Several vacuum lines of our coater meet before the customer's backing pump. Design the body of that junction, 12 a year.

Distances are from the point where the lines' axes cross. Three bought KF40 flanges, each on a 30 mm long tube of 44.5 mm outside and 40 mm bore, have their faces 65 mm above (roughing valve), 65 mm below (backing pump) and 58 mm in front (hose from the turbopump). A gauge's KF25 flange faces backward at 83 mm, on a 55 mm tube of 28 mm outside and 24 mm bore. From the right comes a nitrogen purge tube, 6.35 mm outside with a 0.9 mm wall, ending at 28 mm.

The hose pulls forward with 160 N when evacuated. A steel stay, 44 mm wide, takes that pull at the left side, 28 mm from the centre and 26 mm below it. All joints must be vacuum-tight.

Five lines of three sizes have to meet without leaks. Joining tube to tube would need a saddle cut for each branch. A solid block gives every tube a flat face and a plain round weld instead. I make it from 304L square bar, sawn, with the passages milled from five sides.

The flange positions, less their tubes, give a block of 56 x 56 x 70 mm. On the 56 mm top, a 44.5 mm tube leaves 5.75 mm at the narrowest for its weld.

A 40 mm bore runs straight from top to bottom, so the roughing path keeps its full width down to the backing pump. It leaves 8 mm of wall at the sides, plenty for one atmosphere and the hose's 160 N. The front passage is 36 mm. The gauge's is 24 mm, like its tube, and the purge hole is 4.5 mm, close to that tube's bore. The left face stays undrilled for the stay.

The part in CadQuery (millimetres):

```python
"""Foreline block. Roughing line and foreline meet here, over the flange for the backing pump."""

import cadquery as cq

KF = {25: (40, 26.2, 28, 24), 40: (55, 41.2, 44.5, 40), 50: (75, 52.2, 57, 50)}  # ISO 2861: outside, recess, tube, bore
FORELINE_BLOCK, FORELINE_BORE = (56, 70), 36
MIXER_OUTLET = 4.5

w, h = FORELINE_BLOCK
tee = (
    cq.Workplane("XY")
    .box(w, w, h)
    .faces(">Z")
    .workplane()
    .hole(KF[40][3])
    .cut(cq.Workplane("XZ").circle(FORELINE_BORE / 2).extrude(w))
    .cut(cq.Workplane("XZ").circle(KF[25][3] / 2).extrude(-w))
    .cut(cq.Workplane("YZ").circle(MIXER_OUTLET / 2).extrude(w))  # purge gas
)

result = tee
```
